Design the moving plate of a spring-applied brake. Springs push it onto a friction lining; a magnet pulls it back.

- Magnet face in front: 85 mm across, coil groove 48 to 68 mm. The plate must carry 1.2 mWb from inner to outer pole.
- Travel: 0.2 mm new, 0.4 mm worn.
- Six springs of 81 N press on it on radius 38.2 mm, every 60° from 0°.
- Lining behind: ring 54 to 68 mm across; the plate takes about 6 N m from it at the lining's usual friction of 0.4.
- Three fixed posts, 7 mm across, radius 38.2, at 30°, 150°, 270°, guide it and take that torque.
- Three screw heads, 7 mm across and 4 mm high, stand on the magnet face at 90°, 210°, 330° on the same radius.
- A 31 mm sleeve turns in the middle.
- Dry. 3,000 a year.

Flux sets the thickness. At the edge of the inner pole it crosses π × 48 × 4.8 = 724 mm², so 1.2 mWb means 1.66 T, about what mild steel carries before it saturates. Hence 4.8 mm of S235.

The outline is flat and has no bends, so it is laser cut. Both faces are then ground, because a gap of 0.2 mm leaves no room for warp, and phosphated against rust.

- The outside is 85 mm, matching the magnet's outer pole. The 33 mm bore clears the turning sleeve by 1 mm.
- Three notches, 7.3 mm wide, ride on the posts with 0.3 mm of play. They are open outward and have round ends.
- Three more, 8 mm wide, clear the screw heads.
- The springs press on the solid parts between the notches, so they need no seats.

The part in CadQuery (millimetres):

```python
"""Armature."""

import cadquery as cq

BRAKE_D = 85
BRAKE_R = 38.2  # circle of springs, spacers and screws
SPACER_ANGLES = (30, 150, 270)
FIXING_ANGLES = (90, 210, 330)
ARMATURE_T = 4.8
ARMATURE_BORE = 33
DRIVER_NOTCH = 8
SPACER_D = 7
SPACER_PLAY = 0.3


def notches(angles, width):
    return (
        cq.Workplane("XY")
        .polarArray(BRAKE_R + width / 2, angles[0], 360, len(angles))
        .slot2D(2 * width, width)
        .extrude(ARMATURE_T)
    )


armature = (
    cq.Workplane("XY")
    .circle(BRAKE_D / 2)
    .circle(ARMATURE_BORE / 2)
    .extrude(ARMATURE_T)
    .cut(notches(SPACER_ANGLES, SPACER_D + SPACER_PLAY))  # these ride on the spacers and take the torque
    .cut(notches(FIXING_ANGLES, DRIVER_NOTCH))
)

result = armature
```
